A hybrid stepper's rotor has four toothed cores, in two pairs. Each pair holds a ring magnet, 25 mm across and 1 thick, between its cores, which makes one core a north pole and the other a south pole.

From the shaft's axis outward: the shaft's seat is 6.02 mm across, and the stator's bore is 26.12 mm, with teeth at a pitch of 7.2 degrees. We want an air gap of 0.06 mm. Along the shaft, a pair with its magnet and two glue films of 0.05 has 15.2 mm. The motor steps 1.8 degrees, so the flux in the teeth changes quickly.

The teeth of the two cores in a pair must stand half a pitch apart. One part number has to serve all four places. Each core passes on about 0.2 N m in a knock. Total: 120,000 a year.

Changing flux asks for thin sheets. The core is 14 sheets of 0.5 mm M400-50A, stamped and interlocked in the die, 7 mm long. Two of them with magnet and glue make 15.1 mm.

There are 360 / 7.2 = 50 teeth, to match the stator's pitch. The grooves are 1.05 mm wide and 0.55 deep with round roots, which leaves teeth about 0.6 mm wide at the rim.

The finished diameter is 26.00 mm for the 0.06 gap. The teeth keep grinding stock until the rotor is pressed together, so that errors of the press fit are ground away. The bore is honed to 6.00 mm, 0.02 tight on the shaft.

Two 1.5 mm index holes make one part serve everywhere. They lie 1.8 degrees, a quarter pitch, off the middle of a groove. Turned over on the same tool pins, a core therefore stands 3.6 degrees, half a pitch, from its partner.

CAD program (build123d, mm):

```python
"""Rotor core."""

from build123d import *

ROTOR_D = 26
ROTOR_TEETH = 50
GROOVE_W = 1.05
GROOVE_DEPTH = 0.55
CORE_L = 7
CORE_BORE = 6
INDEX_D = 1.5
INDEX_R = 5.5
CUT = Mode.SUBTRACT
grinding = 0

with BuildPart() as core:
    with BuildSketch():
        Circle(ROTOR_D / 2 + grinding)
        with PolarLocations(ROTOR_D / 2, ROTOR_TEETH):
            SlotOverall(2 * GROOVE_DEPTH, GROOVE_W, mode=CUT)
    extrude(amount=CORE_L)
    Hole(CORE_BORE / 2 - grinding)
    with PolarLocations(INDEX_R, 2, 90 / ROTOR_TEETH):  # on the press tool's pins, a core turned over stands half a tooth off
        Hole(INDEX_D / 2)

result = core.part
```
